Inside a robot joint, this ring ties the output bearing, the gear's fixed toothed ring and the housing together. Datum: the bearing's rear face is z 0, with the motor on the + side, mm.

- Bearing: pilot 89.97 × 2. Eight M4 on 100 from 11.25° pass through to the housing; two M3 at 33.75° and 213.75° hold the bearing alone.
- Housing: seat face z 5, at the bottom of a 109 bore; behind it bore 92, 10 deep. A 3 mm dowel on 100 at 270° stands 3.5 out of the seat.
- Toothed ring: 84.97 across, z 22 to 32. Eight M4 on 75 from 0° clamp it from the motor side; two 4 mm diamond pins at 11.25° and 191.25°.
- Motor carrier: its 91 mm rim starts at z 29.
- A flexing steel cup, 63.3 across, turns inside.
- 204 N m at peak; motor heat must pass to the housing. 1,500 a year.

Bearing and gear must share one axis, so this is a turned part. Tube in 6061-T6 saves boring out the middle and conducts the motor's heat.

A 5 mm flange, 108 mm across, is clamped between bearing and housing. A ledge 10 mm thick backs the toothed ring and offers each M4 up to 2.5 diameters of thread. At about 5.6 kN a screw, friction holds 8 × 5.6 × 0.15 × 37.5 = 252 N m against 204, and the two pins stand behind it. Since an 85 mm bore centres the ring, the pins only bear torque.

The ledge's 66 mm bore clears the cup by 1.35 mm a side. The rim round the toothed ring is 3 mm thick and stops 0.2 mm short of the motor carrier. That gap is filled with conducting paste, so the carrier seats on the toothed ring and heat still crosses.

The part in build123d (millimetres):

```python
"""Large gear case. Here z 0 is the housing's mouth; the datum, the bearing's rear face, lies at z 15."""

from math import cos, radians, sin
from build123d import *

class Sizes:
    """A list of named sizes."""

    def __init__(self, **sizes):
        self.__dict__.update(sizes)


TIGHT = 0.02
PLAY = 0.1
LEAD = 0.4  # lead-in chamfers
PITCH = {2.2: -0.8, 2.5: 0.45, 3: 0.5, 4: 0.7, 5: 0.8, 6: 1, 8: 1, 10: 0.75, 20: 1.5}  # 2.2 cuts its own thread
CLEAR = {2.5: 2.9, 3: 3.4, 4: 4.5, 5: 5.5, 6: 6.6, 8: 9}
DOWEL = 3
DOWEL_IN = {2: 4, 3: 4.5, 4: 5, 6: 7}
NECK_PLAY = 0.07
SEAL_STEP = 0.5
SEAL_LAND = 1
JOINT_GAP = 0.5
BAND_SHEET = 0.8
SHIM = 0.15
CUP_PILOT = 1.5
GROMMET_WEB = 1.5
GROMMET_LIP = 2
RING_WIDE, RING_PROUD, RING_FLOOR, CASE_FLANGE = 13, 2, 0.2, 5  # the output bearing's rings are offset, so that each has a pilot
SEAL_WIDE = 4
CARRIER_WALL = 3
CARRIER_FLOOR = 11
PILOT_RIM = 3
PASTE_GAP = 0.2
PLATE_THICK = 9
ENCODER_HUB = 3.5
ENCODER_GAP = 0.5
ENCODER_PLATE = 5
V_COLLAR = Sizes(high=1.5, wide=2)  # on the cable tube, behind the V-ring
READER = Sizes(inner=17, outer=29.5, thick=3.5, span=50, screw_r=26, screws=(-18, 18), angles=(232, 307))
SEAT_DOWEL = 270
BOARD_POST = 12
CLIP = Sizes(d=6, wide=10, thick=1.2, foot=2.6, reach=11, end=4, angle=105)
CLIP_HIGH = CLIP.d / 2 + CLIP.thick
BOARD_THICK = 1.6


def gland(bore, start, cord, wide, deep):
    """An O-ring's groove in a piston that fits a bore."""
    return Sizes(bore=bore, start=start, cord=cord, wide=wide, root=bore - 2 * deep, seat=Pos(0, 0, start + wide / 2))


def cartridge(**sizes):
    """The sizes of one drive, with the stations along its axis."""
    j = Sizes(**sizes)
    j.neck_d, j.neck = 2 * (j.r - BAND_SHEET), j.band - JOINT_GAP
    j.reach, j.seal_bore = j.neck + 1, j.spigot - 2 * SEAL_STEP
    j.neck_gland = gland(j.seal_bore, SEAL_LAND - j.reach, *j.neck_seal)
    j.pilot = j.reach - SEAL_LAND - j.neck_gland.wide - 1.3
    j.grommet_z = j.front - GROMMET_LIP - GROMMET_WEB
    j.flange_end, j.clip_r = -JOINT_GAP - j.reach, j.dish / 2 + CLIP.end
    j.loop_r, j.loop_z = j.clip_r - CLIP.reach, j.flange_end - CLIP_HIGH
    j.cup_z = j.front + RING_WIDE
    j.roller_z = (j.front + RING_PROUD + j.cup_z) / 2
    j.shim_z = j.cup_z - CUP_PILOT
    j.boss_z = j.shim_z + SHIM + j.boss_thick
    j.seat_z = j.cup_z + CASE_FLANGE
    j.spline_z = j.cup_z + j.cup_long
    j.carrier_z = j.spline_z + j.spline_wide
    j.carrier_d = j.stator + 2 * CARRIER_WALL
    j.tie_seat = j.carrier_z + CARRIER_FLOOR - j.screw - 0.5
    j.seat_d = j.case_d + 1
    j.bearing_z = j.carrier_z + 1 + SEAL_WIDE
    j.stack_z = j.carrier_z + CARRIER_FLOOR + 1 + j.coil
    j.rear_bearing_z = j.stack_z + j.stack + 3
    j.plate_z = j.stack_z + j.stack + j.coil + 1
    j.brake_z = j.plate_z + PLATE_THICK
    j.encoder_z = j.brake_z + j.post
    j.square_z, j.shaft_end = j.brake_z - 0.5, j.encoder_z - READER.thick - ENCODER_GAP + ENCODER_HUB
    j.ring_z = j.encoder_z + ENCODER_PLATE + READER.thick + ENCODER_GAP - ENCODER_HUB
    j.board_z = j.encoder_z + ENCODER_PLATE + BOARD_POST
    j.tube_end = j.board_z - 4
    j.board_top = j.board_z + BOARD_THICK
    j.post_r, j.lead_r = j.stator / 2 - 3, j.stator / 2 - 3.5
    j.shaft_bore = j.tube_d + 1
    j.v_long, j.v_collar = 1.5 * j.v_ring, j.tube_d + 2 * V_COLLAR.high
    return j


LARGE = cartridge(
    name="Large", r=58, band=13, spigot=102, mouth_bore=110, track=100, front=2, count=8, screw=4, neck_screws=20, flange_play=NECK_PLAY, out_screw=5, out_pcd=58, dish=76, web=6,
    ring_d=90, ring_flange=3.5, rollers=74, case_d=91, case_bore=83, ledge=10, flange_d=108, flange_pcd=100, seat_long=10,
    teeth_d=63.5, cup_long=22, spline_d=85, spline_wide=10, spline_pcd=75, tie_head=7.9, boss_d=40, boss_thick=5, boss_pcd=30, boss_pins=2,
    tube_d=22, tube_seat=20, tube_journal=20, ring_seat=19, tube_bore=16, tube_bearing=27, v_ring=4, nose_d=28, tail_d=26, flat=0.8,
    stator=85, stack=18, coil=5.5, rim=2.2, air_gap_d=63, rotor_bore=51, journal=30, bearing_d=42, seal_d=37, wave=(41.6, 35, 0.5, 2), wire=1.9, lead_bore=4.2,
    brake_d=70, brake_long=16.5, brake_seat=10, post=25, encoder_plate_d=88, ratio=100, rated=133, peak=204, speed=180,
    neck_seal=(1.5, 2, 1.2), grommet=Sizes(hole=20, bore=15, d=25), lengths=Sizes(tie=25, cup=12, output=12, seat=16, brake=16, encoder=35))
FLIP = Rot(180, 0, 0)


def polar(r, angle, z=0):
    return Vector(r * cos(radians(angle)), r * sin(radians(angle)), z)


def half_section(points):
    """The half section of a round piece through (diameter, z) corners."""
    with BuildSketch(Plane.XZ) as section:
        with BuildLine():
            Polyline([(d / 2, z) for d, z in points], close=True)
        make_face()
    return section.sketch


def stepped(z, *steps, inside=False, lead=LEAD):
    """Corners of a shaft or bore that starts at z and runs through (diameter, up to z) steps, with a lead-in on every edge."""
    way, corners = -1 if inside else 1, []
    for k, (d, end) in enumerate(steps):
        before, after = (lead if not 0 <= n < len(steps) else min(lead, way * (d - steps[n][0]) / 4) for n in (k - 1, k + 1))
        corners += [(d - 2 * way * before, z), (d, z + before)] if before > 0 else [(d, z)]
        corners += [(d, end - after), (d - 2 * way * after, end)] if after > 0 else [(d, end)]
        z = end
    return corners


def turned(profile):
    outside, bore = profile
    return half_section(outside + bore[::-1])


def spread(count, start=0.5):
    return [360 * (k + start) / count for k in range(count)]


def on_face(r, angles, z, below=False):
    """Places on a bolt circle; their z points out of the face."""
    return [Pos(polar(r, a, z)) * (FLIP if below else Pos()) for a in angles]


def drilled(places, d, depth, **more):
    """A set of holes. thread: (size, depth); counterbore: (diameter, depth); sink: the countersink's diameter; reamed: its depth; tip: the drill's point, in diameters."""
    return Sizes(**{"places": places, "d": d, "depth": depth, "thread": None, "counterbore": None, "sink": 0, "reamed": 0, "tip": 0.3, **more})


def tapped(places, size, depth):
    return drilled(places, size - PITCH[size], depth + 3 * PITCH[size], thread=(size, depth))


def reamed(places, d, depth, tight=0):
    return drilled(places, d - (0.2 if d > DOWEL else 0.1), depth + 1, reamed=depth, finished=d - tight)


def dowelled(places, d):
    return reamed(places, d, DOWEL_IN[d], TIGHT)


def cut_holes(sets, at=Pos()):
    """Sinks the holes into the part that is being built."""
    for h in sets:
        if h.sink:
            mouth = [(h.sink, 1), (h.sink, 0), (h.d, (h.d - h.sink) / 2)]
        elif step := h.thread or h.counterbore or (h.reamed and (h.finished, h.reamed)):
            mouth = [(step[0], 1), (step[0], -step[1]), (h.d, -step[1])]
        else:
            mouth = [(h.d, 1)]
        section = half_section([(0, 1), *mouth, (h.d, -h.depth), (0, -h.depth - h.tip * h.d)])
        with Locations(*[at * place for place in h.places]):
            add(Solid.revolve(section.face(), 360, Axis.Z), mode=Mode.SUBTRACT)


def spline_dowels(j, z):
    """The gear case's bore centres the circular spline; two diamond pins take its torque: 220 N m, without the tie screws' friction."""
    return on_face(j.spline_pcd / 2, spread(2 * j.count)[::j.count], z)


def gear_case_profile(j):
    """Its rim takes the motor's heat from the carrier, across a gap of conducting paste."""
    end = j.carrier_z - PILOT_RIM - PASTE_GAP
    room = {j.case_bore: j.spline_z - j.ledge, round(j.teeth_d + 2.7): j.spline_z}
    return (stepped(j.cup_z, (j.flange_d, j.seat_z), (j.seat_d - PLAY, j.seat_z + 6), (j.case_d, end)),
            stepped(j.cup_z, (j.ring_d, j.cup_z + RING_PROUD + RING_FLOOR), *room.items(), (j.spline_d, end), inside=True))


def seat_screws(j, z):
    """They clamp the output bearing's flange and the gear case's on the housing's seat, and keep it shut up to a tilting moment of about 1000 N m."""
    return on_face(j.flange_pcd / 2, spread(j.count, 0.25), z, True)


def ring_screws(j, z):
    """Two screws keep the output bearing on the gear case while the cartridge is out of its housing."""
    return on_face(j.flange_pcd / 2, spread(j.count, 0.75)[::j.count // 2], z, True)


def tie_screws(j, z, below=False):
    """From the motor carrier's floor through the circular spline into the gear case."""
    return on_face(j.spline_pcd / 2, spread(j.count, 0), z, below)


def gear_case_holes(j):
    return [tapped(tie_screws(j, j.spline_z), j.screw, j.ledge + 2), dowelled(spline_dowels(j, j.spline_z), j.screw),
            drilled(seat_screws(j, j.cup_z), CLEAR[j.screw], CASE_FLANGE + 0.5), tapped(ring_screws(j, j.cup_z), 3, CASE_FLANGE + 1.5),
            reamed(on_face(j.flange_pcd / 2, [SEAT_DOWEL], j.cup_z, True), DOWEL, CASE_FLANGE + 0.5)]


j = LARGE

with BuildPart() as case:
    revolve(turned(gear_case_profile(j)), Axis.Z)
    cut_holes(gear_case_holes(j))

result = case.part
```
